We need the repeating layer of a servo motor's stator iron. The stator is a ring of twelve separate segments, one tooth each, so that every tooth can be wound in the open. A segment is 54 mm long in 108 layers, 107 of them this part. That makes about 64 million a year.

From the shaft's axis: the rotor's radius is 13.1 mm, with 0.4 mm of air gap. The aluminium frame is shrunk round the ring; its bore is 55 mm, and it must still grip at 100 °C. Each tooth takes 48 turns of wire, 0.68 mm over the enamel, on 0.19 mm film. An end insulator presses a 1.64 mm peg into the stack on the tooth's centre line, at radius 25.85. The gap field peaks near 1 T at up to 333 Hz. Layers must hold together during winding, and segments must meet accurately and be joined.

Sixty-four million a year means a progressive die, and 54 mm in 108 layers means 0.5 mm sheet; M400-50A suits 333 Hz.

The tooth is 4.2 mm wide. It collects the flux of a 7.1 mm pitch, at most 1 x 7.1/4.2 = 1.7 T, which is about as much as this steel carries. Parallel flanks and a flat yoke face at 24.2 mm let the wire lie in straight layers, and a 5.2 mm tip keeps it from sliding inward.

One yoke edge has a tongue of 0.5 mm radius, the other a groove of 0.52, so the segments locate each other. Shallow notches, 0.25 mm deep at the outer joints, keep the weld seams below the frame's bore. The outside is made to 55.09 mm: heating to 100 °C frees about 0.05 of that grip, and 0.04 stays.

Two half-sheared pegs, 1.5 mm across and 0.25 high, press into the next sheet's 1.48 mm pits and keep the sheets from parting. They also keep them square: with one round peg, just its friction would stop a sheet turning, and the insulators' pegs reach only the end sheets. The tongue lies 8.9 mm from the inner lock, so a quarter of a degree about it would shift the tongue by 0.04 mm, twice the groove's extra radius. The locks are on the tooth's centre line at radii 19.5 and 23 mm, which leaves 1.3 mm of steel between the outer one and the hole for the insulator's peg. The designer of the stack's last sheet is asked for a second 1.48 mm hole, right through at radius 23 mm, to take the outer peg.

CAD program (FreeCAD, mm):

```python
"""Lamination."""

import math
import FreeCAD as App
import Part
from FreeCAD import Vector

SEGMENTS, STATOR_D, STATOR_BORE = 12, 55, 27
SHRINK = 0.09  # at 100 C the frame has outgrown the iron by 0.05
SHEET = 0.5
TOOTH_W, TOOTH_TIP_W, TIP_Y, NECK_Y, YOKE_Y = 4.2, 5.2, 13.8, 14.45, 24.2
TONGUE_AT, TONGUE_R, TONGUE_PLAY, WELD_GROOVE = 26.2, 0.5, 0.02, 0.25
PEG_Y = 25.85
PEG_D = 1.6
LOCK_Y, LOCK_D, LOCK_H, LOCK_GRIP = (19.5, 23), 1.5, 0.25, 0.02  # two locks, so that no sheet can turn on the next
LINER_T = 0.19


def turned(point, degrees):
    """A point of the plane, turned about the origin."""
    c, s = math.cos(math.radians(degrees)), math.sin(math.radians(degrees))
    return point[0] * c - point[1] * s, point[0] * s + point[1] * c


def outline(corners):
    """A face from its corners (x, y), or (x, y, radius) where they are rounded."""
    points = [Vector(c[0], c[1], 0) for c in corners]
    runs = [rounded_corner(points[k - 1], points[k], points[(k + 1) % len(points)], c[2]) if len(c) == 3 else [points[k]] for k, c in enumerate(corners)]
    edges = []
    for run, following in zip(runs, runs[1:] + runs[:1]):
        if len(run) == 3:
            edges.append(Part.Arc(*run).toShape())
        if (following[0] - run[-1]).Length > 1e-6:
            edges.append(Part.LineSegment(run[-1], following[0]).toShape())
    return Part.Face(Part.Wire(edges))


def rounded_corner(before, corner, after, radius):
    """Start, middle and end of the arc that rounds a corner."""
    back, ahead = (before - corner).normalize(), (after - corner).normalize()
    half = math.acos(back.dot(ahead)) / 2
    reach, rise = radius / math.tan(half), radius / math.sin(half) - radius
    return [corner + back * reach, corner + (back + ahead).normalize() * rise, corner + ahead * reach]


def mirrored(corners):
    """Corners of the +x side, followed by those of the -x side."""
    return [*corners, *[(-c[0], *c[1:]) for c in reversed(corners)]]


def slope(height, degrees):
    return height * math.tan(math.radians(degrees))


def lamination_corners():
    """One tooth with its piece of yoke: a tongue on one edge, a groove in the other, and room for the seams' welds."""
    half, outer, bore = 180 / SEGMENTS, (STATOR_D + SHRINK) / 2, STATOR_BORE / 2
    tip, groove = math.asin(TOOTH_TIP_W / 2 / bore), TONGUE_R + TONGUE_PLAY

    def joint(angle, r):
        return [turned((0, TONGUE_AT - r), angle), (*turned((r, TONGUE_AT - r), angle), r), (*turned((r, TONGUE_AT + r), angle), r), turned((0, TONGUE_AT + r), angle)]

    flank = [(TOOTH_TIP_W / 2, bore * math.cos(tip)), (TOOTH_TIP_W / 2, TIP_Y), (TOOTH_W / 2, NECK_Y, 2 * LINER_T), (TOOTH_W / 2, YOKE_Y, 2 * LINER_T), (slope(YOKE_Y, half), YOKE_Y)]
    arc = half - math.degrees(2 * WELD_GROOVE / outer)
    back = [turned((0, outer - WELD_GROOVE), -half), turned((0, outer), -arc), (0, outer / math.cos(math.radians(arc)), outer), turned((0, outer), arc), turned((0, outer - WELD_GROOVE), half)]
    return [(0, bore / math.cos(tip), bore), *flank, *joint(-half, TONGUE_R), *back, *joint(half, groove)[::-1], *mirrored(flank)[len(flank):]]


lamination = outline(lamination_corners()).extrude(Vector(0, 0, SHEET))
lamination = lamination.cut(Part.makeCylinder(PEG_D / 2, 3 * SHEET, Vector(0, PEG_Y, -SHEET)))
for y in LOCK_Y:  # the half-sheared pegs lock into the next sheet's pits
    lamination = lamination.fuse(Part.makeCylinder(LOCK_D / 2, LOCK_H, Vector(0, y, SHEET)))
for y in LOCK_Y:
    lamination = lamination.cut(Part.makeCylinder((LOCK_D - LOCK_GRIP) / 2, LOCK_H, Vector(0, y, 0)))

result = lamination.removeSplitter()
Part.show(result)
```
